Three AA cells sit in the underside of a toy car, and a child must not get at them without a tool. Please design the cover.

Heights are from the underside of the car's floor, which is 1.5 thick and runs 7.5 above the ground. x is forward from the rear axle, y from the middle.

- The opening runs from x 4.8 to 50.2 and y −27.5 to 27.5.
- The largest cells reach down to 0.45 above the underside. They weigh 23 g each, and the toy will be dropped.
- The floor has two slots ahead of the opening, x 51.9 to 54.8, y 9.8 to 22.2 on each side.
- Behind it, at x −4.5, y 0, is a boss with a 1.8 hole, 5.8 deep.
- A switch and sound slots lie behind x 0, outside y ±8. Leave them free.

Parents will lose loose screws. We build 200,000 toys a year, with one cover each.

One screw is enough if the other end hooks in. Two hooks, each 12 wide, pass up through the slots, and the door then slides forward so that they reach 1.1 over the floor's edge. The screw at the rear stops it from sliding back.

It is moulded in ABS as a flat plate 1.5 thick, which leaves 6 to the ground. The plate is 51.6 by 56.6 and overlaps the opening all round. A 13 wide tongue carries the screw hole back between switch and sound slots.

Two low ribs rise 0.45 and just meet the largest cells, so that these can't gather speed against the plate in a fall. Round the screw hole, a recess 4.9 wide and 0.4 deep on the inside takes a washer that keeps the screw in the open door. A field 0.2 deep on the outside takes a label.

CAD program (CadQuery, mm):

```python
"""Battery door. z runs up from the ground, so the underside of the car's floor lies at z = 7.5."""

import math
import cadquery as cq

WALL = 1.5
DRAFT = 1.0
CLEAR = 2.5
FLOOR, SEAM = 7.5, 37
HALF = 29.3
CELL_D = 14.3
CELL_Z = 15.2
BAY = (4.8, 50.2)
DOOR, DOOR_SCREW, DOOR_HOOK_Y, DOOR_HOOK = (3, 54.6), (-4.5, 0), 16, 12
KEEPER = (4.6, 0.4)                        # washer that keeps the screw in the open door


def rounded(width, height, r):
    return cq.Sketch().rect(width, height).vertices().fillet(r)


def flank(half, z):
    """Half the chassis's width at a height: it narrows downward by the draft."""
    return half - (SEAM - z) * math.tan(math.radians(DRAFT))


def make_door():
    top = FLOOR
    middle = sum(DOOR) / 2
    door = (
        cq.Workplane("XY", origin=(middle, 0, top))
        .placeSketch(rounded(DOOR[1] - DOOR[0], 2 * flank(HALF, FLOOR) - 1, 1.5))
        .extrude(-WALL, taper=2)
    )
    tab = (
        cq.Workplane("XY", origin=(DOOR_SCREW[0] + 2.5, 0, top))
        .placeSketch(rounded(13, 13, 1.5))
        .extrude(-WALL, taper=2)
    )
    door = door.union(tab)

    # hooks that catch over the chassis's floor, and ribs that just meet the largest cells
    x, over = DOOR[1] - 1.3, FLOOR + WALL + 0.1
    hook = (
        cq.Workplane("XZ", origin=(0, DOOR_HOOK_Y + DOOR_HOOK / 2, 0))
        .polyline([(x, top - 1), (DOOR[1] - 0.1, top - 1), (DOOR[1], top), (DOOR[1], over), (DOOR[1] + 1.3, over),
                   (DOOR[1] + 1.3, over + 1.1), (x, over + 1.1)])
        .close()
        .extrude(DOOR_HOOK)
    )
    ribs = (
        cq.Workplane("XY", origin=(sum(BAY) / 2, 0, top - 0.5))
        .pushPoints([(0, -14.6), (0, 14.6)])
        .rect(BAY[1] - BAY[0] - 4, 1.2)
        .extrude(CELL_Z - CELL_D / 2 - 0.1 - (top - 0.5))
    )
    door = door.union(hook).union(hook.mirror("XZ")).union(ribs)

    # sunk field for the label
    label = (
        cq.Workplane("XY", origin=(middle, 0, top - WALL - 0.1))
        .placeSketch(rounded(DOOR[1] - DOOR[0] - 6, 50, 1))
        .extrude(0.3, taper=20)
    )
    door = door.cut(label)

    return (
        door.copyWorkplane(cq.Workplane("XY", origin=(*DOOR_SCREW, top)))
        .pushPoints([(0, 0)])
        .cboreHole(CLEAR, KEEPER[0] + 0.3, KEEPER[1])
    )


result = make_door()
```
